Six aluminium rocker boxes stand in a row on a diesel engine, and coolant at 1 bar and up to 93 °C runs from each to the next through a connecting pipe; five an engine make 250 a year. Taking the front face of the rear box's boss as zero, the next boss begins at 89 mm, both are bored 55 mm right through on one axis over a length of 108 mm, and the space around the pipe is 65 mm across. A fitter must be able to lift out any one box without moving its neighbours, yet in service the pipe must not creep along.

The pipe has to stay put in service and slide away on demand. So it has a fixed collar at one end and a removable stop at the other. The collar, 60 × 3 mm, bears on the rear boss. A standard 55 mm shaft circlip stands before the front boss, with under 0.5 mm of play in all. With the circlip out of its groove, the tube slides forward into the front box and frees the rear one. With its lugs the circlip needs a circle of about 67 mm in the groove and 70 mm while it is opened over the tube, so a space 65 mm across is 5 mm too small. The rocker box's designer is therefore asked to open it to 72 mm, over the 42 mm from the rear face of the boss to the end of the box; this takes at most 1 mm off the box's 9 mm wall. The tube needs no change for it, but isn't made until the wider space is agreed.

Each end enters its boss by about 16 mm, which makes the tube 120.7 mm long. It is turned from thick-walled S235 tube to 54.84 mm, with 0.16 mm of play, so small errors between the boxes do no harm.

O-rings in grooves 50.6 mm across and 3.6 mm wide seal both ends, with the 2.65 mm cord squeezed by 17%. The 45 mm bore leaves 2.8 mm of wall under them and 3.5 mm under the circlip's groove.

CAD program (build123d, mm):

```python
"""Water tube. Joins two rocker boxes; with its circlip out of the groove it slides into the front one, and either box lifts off alone. Z runs forward from the tube's rear end, 16 mm behind the front face of the rear box's boss."""

import math
from collections import namedtuple
from build123d import *

Clip = namedtuple("Clip", "groove width t rim")
SHAFT_CLIPS = {70: Clip(67, 2.65, 2.5, 6.6), 55: Clip(52, 2.15, 2, 5.4), 40: Clip(37.5, 1.85, 1.75, 4.4), 25: Clip(23.9, 1.3, 1.2, 3)}  # DIN 471
PITCH = 197
RUN = 0.08
HEAD_W = 195
WATER_D = 55
WATER_BORE = 45
WATER_BOSS = 54
WATER_FLOAT = 0.3
OUTLET_SPOT = 3
PX = (1, 0, 0)
PY = (0, 1, 0)
PZ = (0, 0, 1)
ACROSS = {"X": (Plane.YZ, Vector(PX)), "Y": (Plane.XZ, Vector(PY)), "Z": (Plane.XY, Vector(PZ))}
CUT = Mode.SUBTRACT


def rounded_edges(points, radii, closed):
    """Lines through the points, with an arc at each corner that has a radius."""
    corners = []
    for k, (p, r) in enumerate(zip(points, radii)):
        if not r:
            corners.append((p, None, p))
            continue
        a, b = (points[k - 1] - p).normalized(), (points[(k + 1) % len(points)] - p).normalized()
        half = math.acos(a.dot(b)) / 2
        corners.append((p + a * (r / math.tan(half)), p + (a + b).normalized() * (r / math.sin(half) - r), p + b * (r / math.tan(half))))
    edges = []
    for k, (start, middle, end) in enumerate(corners):
        if middle is not None:
            edges.append(Edge.make_three_point_arc(start, middle, end))
        after = corners[(k + 1) % len(corners)][0]
        if (closed or k + 1 < len(corners)) and (after - end).length > 1e-6:
            edges.append(Edge.make_line(end, after))
    return edges


def outline(*corners):
    """A closed outline through (u, v) or (u, v, corner radius)."""
    return Face(Wire(rounded_edges([Vector(*c[:2]) for c in corners], [c[2] if len(c) > 2 else 0 for c in corners], True)))


def disc(d, at=(0, 0), bore=0):
    plane = Plane((*at, 0))
    return Face(Wire.make_circle(d / 2, plane), [Wire.make_circle(bore / 2, plane)] if bore else [])


def pad(axis, start, end, *faces, mode=Mode.ADD):
    """Extrudes outlines along an axis, from start to end."""
    plane, way = ACROSS[axis]
    extrude([face.moved(Location(way * start) * plane.location) for face in faces], amount=end - start, dir=way, mode=mode)


def pocket(axis, start, end, *faces):
    pad(axis, start, end, *faces, mode=CUT)


def turned(axis, *profile, at=(0, 0), mode=Mode.ADD):
    """Revolves a profile of (place along the axis, radius[, corner radius]) about a line through at."""
    plane, way = ACROSS[axis]
    origin = plane.from_local_coords(at)
    section = outline(*profile).moved(Plane(origin, x_dir=way, z_dir=way.cross(plane.x_dir)).location)
    revolve(section, Axis(origin, way), mode=mode)


def shaft(axis, start, *steps, lead=1, bore=0):
    """A shaft of (diameter, end) steps, with a lead-in on both ends and on each shoulder."""
    radii, places = [bore / 2, *(d / 2 for d, _ in steps), bore / 2], [start, *(end for _, end in steps)]
    profile = []
    for place, before, after in zip(places, radii, radii[1:]):
        edge = min(lead, abs(after - before) / 2)
        profile += [(place, before), (place, after - edge), (place + 2 * edge, after)] if after > before else [(place - 2 * edge, before), (place, before - edge), (place, after)]
    turned(axis, *profile)


WATER_REACH, WATER_COLLAR, WATER_GROOVE, WATER_CLIP = 16, (60, 3), (50.6, 3.6), SHAFT_CLIPS[WATER_D]
WATER_TUBE_L, OUTLET_TUBE_L = (gap - WATER_FLOAT + 2 * WATER_REACH for gap in (PITCH - 2 * WATER_BOSS, HEAD_W / 2 + OUTLET_SPOT - WATER_BOSS))
WATER_CLIP_Z = WATER_TUBE_L - WATER_REACH - WATER_CLIP.width


def water_seals(length):
    return 5.5, length - 5.5


def water_tube(length, collar_end):
    """Floats on an O-ring at each end."""
    groove_d, groove_w = WATER_GROOVE
    shaft("Z", 0, (WATER_D - 2 * RUN, WATER_REACH), (WATER_COLLAR[0], collar_end), (WATER_D - 2 * RUN, length), lead=0.5, bore=WATER_BORE)
    for z in water_seals(length):
        pocket("Z", z - groove_w / 2, z + groove_w / 2, disc(WATER_D, bore=groove_d))


with BuildPart() as part:
    water_tube(WATER_TUBE_L, WATER_REACH + WATER_COLLAR[1])
    pocket("Z", WATER_CLIP_Z, WATER_CLIP_Z + WATER_CLIP.width, disc(WATER_D, bore=WATER_CLIP.groove))

result = part.part
```
